We need a holder for the infrared sensor that warns a reception robot of a stair edge. One sits at each front corner, so 2,000 a year.

Take as datum a point on the chassis' top face, at its front edge. The chassis is steel, 4 mm thick, with two M3 threads 22 and 31 mm behind the datum. The sensor's seat is centred 9 mm above the datum. Its beam must point forward and down, 50 degrees from vertical.

The sensor weighs 4 g. It has a round snout 7.6 mm across and 3 long, which looks through its seat, and a 2 mm lug with a 3.2 mm hole 12 mm from the snout's axis. A wheel opening in the chassis begins 11.5 mm to one side, on the left or on the right. Indoor use; the only load is vibration.

The sensor weighs almost nothing, so the angle matters and strength does not. A strip of 2 mm DC01 steel, laser cut, bent once by 50 degrees and zinc plated, sets the angle without any tool of its own.

The strip is 15 mm wide and symmetrical. It stays 4 mm clear of the wheel opening, and the same piece fits both corners. Its foot runs back over the two chassis threads with 3.4 mm holes; the flap rises forward from the bend.

An 8 mm hole takes the snout. Its edge lies about 4 mm beyond the bend, so bending does not pull it oval. The sensor's lug points up the flap, where an M3 thread in the sheet holds it. No loose nut is needed behind the slope.

CAD program (FreeCAD, mm):

```python
"""Drop bracket."""

import math
import FreeCAD as App
import Part
from FreeCAD import Vector

BAND_Z = 24
STAND_T = 2
CLEAR = {3: 3.4, 4: 4.5, 5: 5.5, 6: 6.6, 8: 8.5}
DROP_SCREW = 12
CORNER_DROP, DROP_AHEAD, DROP_FOOT = (132, -158, 33), 50, [(0, 22), (0, 31)]  # the front corner pair leans, and sees the floor 56 ahead of the front wheels


def tan(degrees):
    return math.tan(math.radians(degrees))


def holes(d, spots, frame=App.Placement(), reach=(-10, 10)):
    """Drills for one size of hole, at spots in the frame's x and y."""
    z0, z1 = reach
    return [Part.makeCylinder(d / 2, z1 - z0, Vector(x, y, z0)).transformed(frame.toMatrix()) for x, y in spots]


DROP_PAD = App.Placement(
    Vector(0, 0, CORNER_DROP[2] - BAND_Z),
    App.Rotation(Vector(1, 0, 0), -DROP_AHEAD) * App.Rotation(Vector(0, 0, 1), 90),
)  # a corner sensor's seat on its bracket

t = STAND_T
tip = DROP_PAD.multVec(Vector(-DROP_SCREW - 4.5, 0, -t / 2))
knee = tip.y + (tip.z - t / 2) / tan(DROP_AHEAD)
end = DROP_FOOT[1][1] + 5
mitre = t / 2 * tan(DROP_AHEAD / 2)
inner = Vector(0, knee + mitre, t)
outer = Vector(0, knee - mitre, 0)

section = Part.makePolygon([
    Vector(0, end, 0),
    Vector(0, end, t),
    inner,
    DROP_PAD.multVec(Vector(-DROP_SCREW - 4.5, 0, 0)),
    DROP_PAD.multVec(Vector(-DROP_SCREW - 4.5, 0, -t)),
    outer,
    Vector(0, end, 0),
])
section.translate(Vector(-7.5, 0, 0))
bracket = Part.Face(section).extrude(Vector(15, 0, 0))

# the bend, with inside radius t
for corner, radius in ((inner, t), (outer, 2 * t)):
    bend = [e for e in bracket.Edges if e.CenterOfMass.distanceToPoint(corner) < 1e-3]
    bracket = bracket.makeFillet(radius, bend)

drills = holes(CLEAR[3], DROP_FOOT) + holes(8, [(0, 0)], DROP_PAD, (-3, 1)) + holes(3, [(-DROP_SCREW, 0)], DROP_PAD)
for drill in drills:
    bracket = bracket.cut(drill)

result = bracket.removeSplitter()
Part.show(result)
```
